Closes the front of a warehouse robot's welded chassis and carries what is mounted there. 500 a year, indoors. x is from the centre plane, z from the floor, in mm.

- Joins two 2.28 thick side walls, outer faces at x = ±135, z 25 to 174. Wings beyond them are braced from behind at z = 112.
- Cover screws M4: (±225, 62), (±160, 160).
- Contact edge, M4 from behind: x = ±150 and ±210, z = 32; its lead at (60, 32). A bump gives 500 N at x = 210.
- Light boards, M3: x = ±154 and ±258, z = 128; their leads at x = ±125.
- Camera bracket, M3: (±20, 130.5); keep clear above z = 140 within x = ±50.
- A scanner needs x > 194, z > 141 free, on the +x side only.
- A hand must reach a connector behind the middle, whose top is at z = 63.
- The cover leaves room to x = ±280.

Almost everything here is a hole or a notch in one plane, so the plate is a flat laser-cut blank of 2.28 mm S235, welded to the walls and powder coated with the frame. It is 536 mm wide and 149 mm high.

Slots at x = ±133.9 take tabs on the side walls and locate the plate without measuring. Two more at x = ±175, z = 112 take the braces. They are needed: 500 N at 75 mm outside the wall is 37.5 N m, and the bare sheet's 129 mm³ would see 290 MPa, above its yield.

Self-clinching nuts and standoffs give threads that sheet this thin can't hold. The contact edge's screws pass through 4.5 mm holes instead, since its threads are in the rail.

The hand opening is 220 x 44 mm with 10 mm corners. The top is notched 100 mm wide for the camera, and only the +x corner is cut away for the scanner. Below z = 46 the wings stop at x = ±224.

CAD program (build123d, mm):

```python
"""Front plate."""

from build123d import *

FRAME_T = 2.28
CLEAR = {3: 3.4, 4: 4.5, 5: 5.5, 6: 6.8, 8: 9}  # clearance holes
CLINCH = {3: (4.2, 6.3, 1.5), 4: (5.4, 7.9, 2), 5: (6.4, 8.7, 2), 6: (8.7, 11, 4), 8: (10.5, 12.7, 5.5)}  # self-clinching nuts: shank, body, height
STANDOFF = {3: 4.2, 4: 7.1}  # holes for self-clinching standoffs
TAB, TAB_PLAY = 20, 0.5  # tabs and slots that locate the welded sheets
COVER_Z0 = 43
LIGHT_Z = 128
EDGE_Z = 32
EDGE_SCREW_X = (150, 210)
TUB_W = 270
TUB_Z = 25
END_TOP = 174
END_W = 536
END_LOW_W = 448
WALL_TAB_Z = (62, 140)
EDGE_LEAD = (60, 6)
FRONT_COVER_SCREW = ((225, 62), (160, 160))
GUSSET_T = 3.04
GUSSET_Z = 112
GUSSET_TAB = (40, 16)
BOARD_INSET = 4
LIGHT_BOARD = (112, 20)
LIGHT_BOARD_X = 206
LIGHT_LEAD_X = 125
LIGHT_LEAD_HOLE = 12
LIDAR_NOTCH = (194, 141)
CAMERA_FOOT_PITCH = 40
LOW_FOOT = (26, 17)
LOW_CAMERA_Z = 147.5
END_NOTCH = (100, 140)
WALL_X = TUB_W / 2
SUB = Mode.SUBTRACT


def face_on(y=0):
    return Plane.XZ.offset(-y)


def both(*points):
    """Each point, and its mirror image across the second axis."""
    return [(i * u, v) for u, v in points for i in (-1, 1)]


def discs(plane, points, d):
    with BuildSketch(plane) as sketch:
        with Locations(*points):
            Circle(d / 2)
    return sketch.sketch


def panes(plane, points, w, h, r=0):
    """Rectangles with corners r; a radius of half the height makes slots."""
    with BuildSketch(plane) as sketch:
        with Locations(*points):
            if not r:
                Rectangle(w, h)
            elif 2 * r >= min(w, h):
                SlotOverall(max(w, h), min(w, h), rotation=90 * (h > w))
            else:
                RectangleRounded(w, h, r)
    return sketch.sketch


def holes(plane, points, d, depth=10):
    """Round holes, depth to each side of the plane."""
    extrude(discs(plane, points, d), amount=depth, both=True, mode=SUB)


def windows(plane, points, w, h, r=0, depth=10):
    extrude(panes(plane, points, w, h, r), amount=depth, both=True, mode=SUB)


EDGE_SCREWS = both(*[(x, EDGE_Z) for x in EDGE_SCREW_X])
LIGHT_HOLES = both((LIGHT_BOARD[0] / 2 - BOARD_INSET, 0))
LIGHT_SCREWS = both(*[(LIGHT_BOARD_X + x, LIGHT_Z) for x, _ in LIGHT_HOLES])
LOW_CAMERA_SCREWS = both((CAMERA_FOOT_PITCH / 2, LOW_CAMERA_Z - LOW_FOOT[1]))


def end_plate(cover_screw):
    """The blank with its corner notches, slots and holes for the cover's nuts; the outer face lies at y = 0, the metal behind it, toward +y."""
    with BuildPart() as plate:
        extrude(panes(face_on(), [(0, (TUB_Z + END_TOP) / 2)], END_W, END_TOP - TUB_Z, 5), amount=-FRAME_T)
        windows(face_on(), both((END_W / 2, TUB_Z)), END_W - END_LOW_W, 2 * (COVER_Z0 + 3 - TUB_Z), 5)
        windows(face_on(), [(END_W / 2, END_TOP)], END_W - 2 * LIDAR_NOTCH[0], 2 * (END_TOP - LIDAR_NOTCH[1]), 4)
        windows(face_on(), both(*[(WALL_X - FRAME_T / 2, z) for z in WALL_TAB_Z]), FRAME_T + TAB_PLAY, TAB + TAB_PLAY)
        windows(face_on(), both((WALL_X + GUSSET_TAB[0], GUSSET_Z)), GUSSET_TAB[1] + TAB_PLAY, GUSSET_T + TAB_PLAY)
        holes(face_on(), both(*cover_screw), CLINCH[4][0])
    return plate.part


with BuildPart() as plate:
    add(end_plate(FRONT_COVER_SCREW))
    windows(face_on(), [(0, END_TOP)], END_NOTCH[0], 2 * (END_TOP - END_NOTCH[1]), 5)
    windows(face_on(), [(0, 78)], 220, 44, 10)
    holes(face_on(), LOW_CAMERA_SCREWS, CLINCH[3][0])
    holes(face_on(), LIGHT_SCREWS, STANDOFF[3])
    holes(face_on(), both((LIGHT_LEAD_X, LIGHT_Z)), LIGHT_LEAD_HOLE)
    holes(face_on(), [(EDGE_LEAD[0], EDGE_Z)], EDGE_LEAD[1])
    holes(face_on(), EDGE_SCREWS, CLEAR[4])

result = plate.part
```
